A foam headrest on a stair-climbing wheelchair carrier needs a stiff back. The foam is 208 mm wide and 112 mm high. Its front is hollowed to a radius of 160 mm, and its middle lies 36 mm ahead of this piece. The foam should stay between 30 and 42 mm thick over the whole piece, and wrap past its edges by at least 10 mm so that nobody touches metal from the front. A steel clevis, 50 mm wide and 40 mm high, is welded to the middle of the back. Allow 100 N from a head leaning on one side, 80 mm from the middle. 400 are made a year.

A flat back would leave the foam over 60 mm thick at the sides, where a leaning head needs support. So the plate has a 76 mm flat middle, for the clevis, and two wings of 58 mm bent 27° forward. They follow the hollow front and keep the foam within its limits.

It is laser-cut from DC01 and folded twice. It is 88 mm high and 179 mm wide, which leaves 12 mm of foam above and below and 14 mm at each side.

A head on one side loads the wing about 60 mm from the clevis: 100 × 60 / 58.7 = 102 MPa in 2 mm sheet. In 1 mm sheet it would be over 400 MPa and the wing would bend. The plate is painted after the clevis is welded on.

The part in CadQuery (millimetres):

```python
"""Headrest plate."""

from math import cos, radians, sin, tan
import cadquery as cq


def polar(r, angle, about=(0, 0)):
    return (about[0] + r * cos(radians(angle)), about[1] + r * sin(radians(angle)))


REST_H = 112
REST_BACK = 24
REST_FLAT = 38
REST_WING = 27
REST_T = 2
REST_REACH = 58
BEND_R = 6

inner_r = BEND_R - REST_T
bend_x = REST_FLAT - BEND_R * tan(radians(REST_WING / 2))
right = (bend_x, REST_BACK - BEND_R)  # the centres of the bends
left = (-bend_x, REST_BACK - BEND_R)
right_tip = polar(REST_REACH, -REST_WING, (REST_FLAT, REST_BACK))
left_tip = polar(REST_REACH, 180 + REST_WING, (-REST_FLAT, REST_BACK))

plate = (
    cq.Workplane("XY")
    .workplane(offset=-REST_H / 2 + 12)
    # the back of the headrest plate, in plan
    .moveTo(*right_tip)
    .lineTo(*polar(BEND_R, 90 - REST_WING, right))
    .threePointArc(polar(BEND_R, 90 - REST_WING / 2, right), (bend_x, REST_BACK))
    .lineTo(-bend_x, REST_BACK)
    .threePointArc(polar(BEND_R, 90 + REST_WING / 2, left), polar(BEND_R, 90 + REST_WING, left))
    .lineTo(*left_tip)
    # its front
    .lineTo(*polar(REST_T, -90 + REST_WING, left_tip))
    .lineTo(*polar(inner_r, 90 + REST_WING, left))
    .threePointArc(polar(inner_r, 90 + REST_WING / 2, left), (-bend_x, REST_BACK - REST_T))
    .lineTo(bend_x, REST_BACK - REST_T)
    .threePointArc(polar(inner_r, 90 - REST_WING / 2, right), polar(inner_r, 90 - REST_WING, right))
    .lineTo(*polar(REST_T, -90 - REST_WING, right_tip))
    .close()
    .extrude(REST_H - 24)
)

result = plate
```
